An angle sensor reads a small magnet on the rear end of a motor shaft, and something has to hold that magnet true. The magnet is a disc 6 mm across and 2.5 mm thick, magnetised across its diameter.

Measured from the steel shaft's end face, the magnet's outer face must stand 5.5 mm out. The sensor's circuit board starts 7.9 mm out. The shaft has a 5 mm bore on its axis, 9 mm deep. A 12 mm ball bearing sits just behind the end face and should still come off over your part. The part turns inside a 20 mm hole at 3,000 rpm and carries no load except its own spin. The motor runs warm. We need 400 a year.

The steel shaft would draw off part of the magnet's field, so the holder is brass, which is not magnetic. It keeps 3 mm of brass between magnet and shaft.

It is turned in one piece, so that the magnet's seat and the stem share an axis. The front is a cup, 10 mm outside and 5.5 mm long, with a pocket 6.04 mm wide and 2.5 mm deep. The magnet lies flush with the rim, at the distance asked for and 2.4 mm clear of the board. At 10 mm the cup also passes through the 12 mm bearing.

The stem is 4.96 mm by 7 mm and stops short of the bore's end, so the cup's shoulder sets the height. Both fits leave 0.04 mm for adhesive, which is enough when the only load is the spin.

The part in CadQuery (millimetres):

```python
"""Magnet holder. z = 0 is the magnet's outer face and z runs into the shaft, whose end face is at z = 5.5."""

import cadquery as cq

EDGE = 0.3  # lead-in chamfer of small holes and pins, and broken edges
SLIP = 0.04  # room for adhesive, across: comes off the stem and is added to the magnet's pocket
MAGNET_D = 6
MAGNET_T = 2.5
HOLDER_D, HOLDER_L, STEM_D, STEM_L = 10, 5.5, 5, 7

result = (
    cq.Workplane("XY")
    .circle(HOLDER_D / 2)
    .extrude(HOLDER_L)
    .edges("%CIRCLE")
    .chamfer(EDGE)
    .faces(">Z")
    .workplane()
    .circle((STEM_D - SLIP) / 2)
    .extrude(STEM_L)
    .faces(">Z")
    .edges()
    .chamfer(EDGE)
    .faces("<Z")
    .workplane()
    .hole(MAGNET_D + SLIP, MAGNET_T)
    .faces("<Z")
    .edges(cq.selectors.RadiusNthSelector(0))
    .chamfer(EDGE)
)
```
